Where a cable leaves a small sensor housing, it needs a guard against sharp bending.
- Cable: round sheath, 4.6 mm. All heights are from its axis. The guard is pushed along it to the housing.
- Housing: end face 7 mm wide, top at +3.3 mm. It is open round the cable, and below it through a channel 3.1 mm wide, down to -6.2 mm. Clear epoxy fills this opening after the guard is in place, and is all that can hold it.
- The housing lies on a machine part whose surface is at -2.9 mm, with a slot 5.1 mm wide centred under the cable. The guard must not lift the housing off.
- Oil mist and grease, -10 to 60 °C.
- Quantity: 40,000 a year.

The guard has to bend with the cable and stand grease, so it is moulded in nitrile rubber.

Its collar is 6.4 x 6.2 mm and 3 mm long, with a 4.6 mm hole that fits the sheath. It carries on the housing's outline without standing above it. The corners are rounded to R2.2, so the underside dips into the slot and clears the slot's edges.

Glue on the end face alone would peel when the cable is bent. A tongue, 2.6 mm wide and 1.2 mm thick, therefore reaches 4 mm into the channel below the sheath. It passes the channel's 3.1 mm width with resin on both sides. At its tip a barb stands down 0.5 mm, and the resin sets behind it, so the bush is held by shape as well as by adhesion. The barb is small enough for the soft rubber to be stripped from a simple two-part mould.

The model, in OpenSCAD:

```openscad
// Lead bush. A bend guard round the sheath. Its tongue reaches into the housing's channel, where the resin sets round the barb.
//
// Z runs along the cable's axis, outward from the housing's end face at Z = 0. Y is up.

$fn = 96;

bond = 0.1;  // glue line
lead_d = 4.6;
lead_bush = [6.4, 6.2, 3];  // width, height, length
lead_bush_r = 2.2;
tongue = [2.6, 1.2, 4];  // of the bush, under the sheath: width, height, length in the case
barb = [0.5, 1.2];  // height and length

wide = lead_bush[0];
high = lead_bush[1];
length = lead_bush[2];
top = -lead_d / 2 - 2 * bond;
under = top - tongue[1];
tip = -tongue[2];

module rounded_rectangle(width, height, r) {
    offset(r = r)
        square([width - 2 * r, height - 2 * r], center = true);
}

module guard() {
    linear_extrude(length)
        difference() {
            rounded_rectangle(wide, high, lead_bush_r);
            circle(d = lead_d);
        }
}

// Runs the whole length of the guard, as a rib under it, and on into the case.
module barbed_tongue() {
    rotate([90, 0, 90])
        linear_extrude(tongue[0], center = true)
            polygon([
                [top, length],
                [under, length],
                [under, tip + barb[1]],
                [under - barb[0], tip + barb[1]],
                [under, tip],
                [top, tip]
            ]);
}

union() {
    guard();
    barbed_tongue();
}
```
